- Returns a flat belt at the free end of a small conveyor. The belt is 132 mm wide and 1 mm thick, and its two runs lie 40 mm apart, inside to inside.
- It turns on a fixed axle, 15 mm thick in the middle and 12 mm at the ends. Two sealed bearings, 12 x 24 x 6, sit against the axle's shoulders, 61 mm either side of the middle.
- The plates at both ends stand 136 mm apart.
- The two runs pull with up to 300 N together. Speed is about 1.6 turns a second.
- The belt has no guide ribs and must stay centred by itself.
- Dry and indoors. 120 a year.

The belt's runs fix the diameter at 40 mm, and the end plates allow 136 mm of length. I take 134 mm, which leaves 1 mm at each end and 1 mm beyond each belt edge.

To centre the belt, the roller is crowned. The middle 84 mm is cylindrical, and the last 25 mm at each end falls to 39.6 mm. A lathe makes that in the same cut as the face.

It is turned from 6061 bar, bored 18 mm right through to clear the 15 mm axle. Each end has a seat 24.02 mm wide and 6 mm deep, so the bearings finish flush. Their outer rings turn with the roller, so they are bonded in.

Strength is no issue: 300 N spread over 134 mm gives 5 N m, and a 40 x 18 mm tube has a modulus of about 6,000 mm³, so the stress is under 1 MPa.

The model, in build123d:

```python
"""Idler roller."""

from build123d import *

ROLLER_D, ROLLER_L, CROWN, CROWN_L = 40, 134, 0.4, 25
ROLLER_BEARING = (12, 24, 6)
ROLLER_SEAT = ROLLER_BEARING[1] + 0.02


def figure(corners, plane=Plane.XY):
    """A polygon; a third number rounds that corner."""
    with BuildSketch(plane) as sketch:
        Polygon(*[c[:2] for c in corners], align=None)
        for x, y, radius in [c for c in corners if len(c) == 3]:
            fillet(sketch.vertices().sort_by_distance((x, y, 0))[0], radius)
    return sketch.sketch


def lathe_section(points):
    """A half section for revolving, from (diameter, z) points."""
    return figure([(p[0] / 2, *p[1:]) for p in points], Plane.XZ)


ROLLER_FACE = [(ROLLER_D - CROWN, -ROLLER_L / 2), (ROLLER_D, CROWN_L - ROLLER_L / 2), (ROLLER_D, ROLLER_L / 2 - CROWN_L), (ROLLER_D - CROWN, ROLLER_L / 2)]
IDLER_BORE, IDLER_SEAT = 18, ROLLER_L / 2 - ROLLER_BEARING[2]


def mirrored(points):
    return [(p[0], -p[1], *p[2:]) for p in points[::-1]]


IDLER_MOUTH = [(ROLLER_SEAT + 1, ROLLER_L / 2), (ROLLER_SEAT, ROLLER_L / 2 - 0.5), (ROLLER_SEAT, IDLER_SEAT), (IDLER_BORE, IDLER_SEAT)]

with BuildPart() as roller:
    revolve(lathe_section([*ROLLER_FACE, *IDLER_MOUTH, *mirrored(IDLER_MOUTH)]), Axis.Z)

result = roller.part
```
